- Joins the foot of an upright landing leg to a level skid on a 27 kg drone.
- All sizes start where the axes of leg and skid cross.
- Skid: 12 mm tube that runs through, with a 3.4 mm hole level across it at the datum.
- Leg: 20 mm tube with a 1.5 mm wall. Its end is 11 mm above the datum, and a 3.4 mm hole crosses it 24 mm above the datum, parallel to the skid's hole.
- The floor is 12 mm below the datum. The joint must stay clear of it.
- A hard landing brings 265 N upward and 160 N sideways, across the skid, at floor level, 114 mm along the skid.
- A worn skid must be replaceable in the field.
- Mud, crop chemicals and a daily rinse.
- 800 a year.

Two crossing tubes, both removable, ask for two plain sockets and a bolt through each. I mill the joint from a block of 6061-T6 and anodise it; 800 a year does not call for a casting tool.

The upper part is a 26 mm round boss with a 20.2 mm bore, so 2.9 mm of wall surrounds the leg. The leg stands on the bore's floor, and that takes the 265 N instead of the bolt. The socket is 24 mm deep. Sideways load gives 160 N × 35 mm = 5.6 N m at its middle, and the upward load, 114 mm off the leg's axis, gives 265 N × 114 mm = 30 N m square to that. The bore's walls take the resultant 31 N m as a couple, at a peak pressure of 6 × 31 N m / (20 mm × (24 mm)²) = 16 MPa, which is little for 6061-T6.

The lower part is a bar 40 mm long and 16 mm high, bored 12.2 mm for the skid. Its underside is 4 mm over the floor, with 1.9 mm of metal below the skid. The upward load's 265 N × 114 mm = 30 N m bends it at 55 MPa at most, and the sideways load's 160 N × 114 mm = 18 N m adds 33 MPa. The corners, where both meet, see 89 MPa, a third of what 6061-T6 yields at.

M3 bolts pass through both 3.4 mm cross holes. The leg's bolt alone keeps the joint from turning on the leg: the sideways load twists it with 160 N × 114 mm = 18 N m, or 910 N at each side of the 20 mm tube. That shears the bolt's 5 mm² at 180 MPa and presses on the leg's 1.5 mm wall at 200 MPa. The wall, of 6061-T6, bears it. The bolt must be A2-70, which yields in shear at about 260 MPa; A2-50 would give way.

The model, in build123d:

```python
"""Skid tee."""

import math
from build123d import *

CLEAR = {3: 3.4, 4: 4.5, 5: 5.5, 6: 6.6}
LEAD_IN = 0.5
GLUE_PLAY = 0.2  # of a tube in its socket, bonded or bolted
SPOT_FACE = (7, 1.2)  # diameter and depth of the seat of a cross bolt's head
LEG_D = 20
LEG_FOOT_Z = 23
ROD_D = 12
TEE_D = 26
SKID_Z = 12
SKID_TEE = (40, 16, 35)  # length and height of its bar, top of its socket
SKID_TEE_BOLT = 24
UP, DOWN = (0, 0, 1), (0, 0, -1)
ON_FLOOR = (Align.CENTER, Align.CENTER, Align.MIN)


def rod(d, at, way, length, mode=Mode.ADD):
    """A cylinder from a point along a direction."""
    with Locations(Plane(at, z_dir=way)):
        Cylinder(d / 2, length, align=ON_FLOOR, mode=mode)


def hole(d, at, way, depth):
    rod(d, at, way, depth, Mode.SUBTRACT)


def lead_in(d, at, way, size=LEAD_IN):
    """The chamfer at a bore's mouth."""
    with Locations(Plane(at, z_dir=way)):
        Cone(d / 2 + size, d / 2, size, align=ON_FLOOR, mode=Mode.SUBTRACT)


def near(sketch, *points):
    """The corners of a sketch that lie nearest to these points."""
    return [sketch.vertices().sort_by_distance((*p, 0))[0] for p in points]


def both(half):
    return -half, half


def on_ring(y):
    """How far from a leg's axis the outside of a tee is, at that distance from its middle plane."""
    return math.sqrt((TEE_D / 2) ** 2 - y ** 2)


length, height, top = SKID_TEE
with BuildPart() as tee:
    with BuildSketch() as outline:
        Circle(TEE_D / 2)
        Rectangle(length, height)
        fillet(near(outline, *[(x, y) for y in both(height / 2) for x in both(on_ring(y))]), 6.5)
    extrude(amount=height / 2, both=True)
    rod(TEE_D, (0, 0, 0), UP, top)
    hole(LEG_D + GLUE_PLAY, (0, 0, LEG_FOOT_Z - SKID_Z), UP, top)
    lead_in(LEG_D + GLUE_PLAY, (0, 0, top), DOWN)
    hole(ROD_D + GLUE_PLAY, (length / 2, 0, 0), (-1, 0, 0), length)
    lead_in(ROD_D + GLUE_PLAY, (length / 2, 0, 0), (-1, 0, 0))
    for z in (0, SKID_TEE_BOLT):
        hole(CLEAR[3], (0, TEE_D, z), (0, -1, 0), 2 * TEE_D)
        hole(SPOT_FACE[0], (0, TEE_D / 2 - SPOT_FACE[1], z), (0, 1, 0), TEE_D)

result = tee.part
```
